This is the gripping face of a robot gripper's jaw, and it touches plastic sprues and parts, 3 to 25 mm across and up to 100 °C hot, without marking them. It sits on a flat metal plate, 25 × 17 × 2.5 mm with 1 mm corners. The plate has four 2.5 mm holes, centred on it at 11 × 9.5 mm, each counterbored from behind to 4.3 mm across and 1.5 mm deep; nothing may stand out behind the plate. The face may rise up to 4.5 mm above the plate. Round parts can lie along or across it. It is pressed with 28 N, at worst 56 N, and users change it by hand. The yearly need is 3,000.

Silicone takes 100 °C easily, grips plastic and is too soft to scratch it. It is pressed in a two-plate mould that parts at the pad's back, and the barbs strip out of the lower plate because the rubber gives.

The pad covers the whole plate and is 4 mm thick at its corners. Two V troughs cross in the middle, one 1.9 mm deep and one 1.6 mm, so a round part finds a seat whether it lies across or along. Their floors and shoulders are rounded to 6 mm, and about 2 mm of rubber remains under the deepest point.

Small tapered studs, 0.45 mm high at a pitch of 1.65 mm, cover all but the four corners and yield to uneven surfaces.

Four plugs hold the pad. Their barbs are 3.2 mm wide against 2.5 mm holes and taper to 2.4 mm, so they push in by hand. The 0.9 mm necks are 0.1 mm shorter than the web in the plate, which draws the pad down. With the necks stretched over the 1 mm web, the 1.5 mm barbs fill the depth of the counterbores and end flush with the plate's back. That leaves no room for tolerances: the length of a moulded barb varies by about 0.15 mm and the depth of a counterbore by 0.1 mm, so as drawn some barbs will stand out behind the plate, which the brief rules out. The barbs must be shortened to 1.2 mm, with both diameters kept: they then end 0.3 mm inside the back, and at worst 0.05 mm.

The part in CadQuery (millimetres):

```python
"""Pad. The back lies on z = 0, the gripping face looks up."""

import cadquery as cq

PLATE_L = 25
PLATE_W = 17
PLATE_T = 2.5
PLATE_CORNER_R = 1
PAD_T = 4
PLUG_PITCH_X = 11
PLUG_PITCH_Z = 9.5
PLUG_HOLE_D = 2.5
RECESS_DEPTH = 1.5
TROUGH_W, TROUGH_DEPTH = 19.5, 2
CROSS_TROUGH_W, CROSS_TROUGH_DEPTH = 13.5, 1.8
TROUGH_R = 6  # at the floor and at both shoulders
STUD_PITCH = 1.65
STUD_COLUMNS, STUD_ROWS = 14, 10
STUD_D, STUD_TIP_D, STUD_H = 0.8, 0.5, 0.45
STUD_SINK = 0.2
PLUG_DRAW = 0.1  # the necks are this much short, so that the barbs draw the pad onto the plate
BARB_D = 3.2
BARB_TIP_D = 2.4


def stud_places():
    """A grid of points on the floor of the troughs, without the four corners."""
    places = []
    for column in range(STUD_COLUMNS):
        for row in range(STUD_ROWS):
            x, y = (column - (STUD_COLUMNS - 1) / 2) * STUD_PITCH, (row - (STUD_ROWS - 1) / 2) * STUD_PITCH
            depth = max(TROUGH_DEPTH * (1 - 2 * abs(x) / TROUGH_W), CROSS_TROUGH_DEPTH * (1 - 2 * abs(y) / CROSS_TROUGH_W))
            if depth > STUD_SINK:
                places.append((x, y, PAD_T - depth - STUD_SINK))
    return places


neck = PLATE_T - RECESS_DEPTH - PLUG_DRAW
pad = cq.Workplane("XY").rect(PLATE_L, PLATE_W).extrude(PAD_T).edges("|Z").fillet(PLATE_CORNER_R)

# Crossed troughs
for plane, width, depth in (("XZ", TROUGH_W, TROUGH_DEPTH), ("YZ", CROSS_TROUGH_W, CROSS_TROUGH_DEPTH)):
    trough = (
        cq.Sketch()
        .polygon([(0, PAD_T - depth), (width / 2, PAD_T), (width, PAD_T), (width, 2 * PAD_T),
                  (-width, 2 * PAD_T), (-width, PAD_T), (-width / 2, PAD_T), (0, PAD_T - depth)])
        .vertices(cq.selectors.BoxSelector((-0.75 * width, 0, -1), (0.75 * width, 1.5 * PAD_T, 1)))
        .fillet(TROUGH_R)
    )
    pad = pad.cut(cq.Workplane(plane).placeSketch(trough).extrude(PLATE_L, both=True))

# Studs
stud = cq.Solid.makeCone(STUD_D / 2, STUD_TIP_D / 2, STUD_H + STUD_SINK)
pad = pad.union(cq.Workplane("XY").pushPoints(stud_places()).eachpoint(lambda loc: stud.moved(loc)))

# Barbed plugs
plug = (
    cq.Workplane("XZ")
    .polyline([(0, 0), (PLUG_HOLE_D / 2, 0), (PLUG_HOLE_D / 2, -neck), (BARB_D / 2, -neck),
               (BARB_TIP_D / 2, -neck - RECESS_DEPTH), (0, -neck - RECESS_DEPTH)])
    .close()
    .revolve(360, (0, 0), (0, 1))
    .val()
)
pad = pad.union(
    cq.Workplane("XY").rarray(PLUG_PITCH_X, PLUG_PITCH_Z, 2, 2).eachpoint(lambda loc: plug.moved(loc))
)

result = pad
```
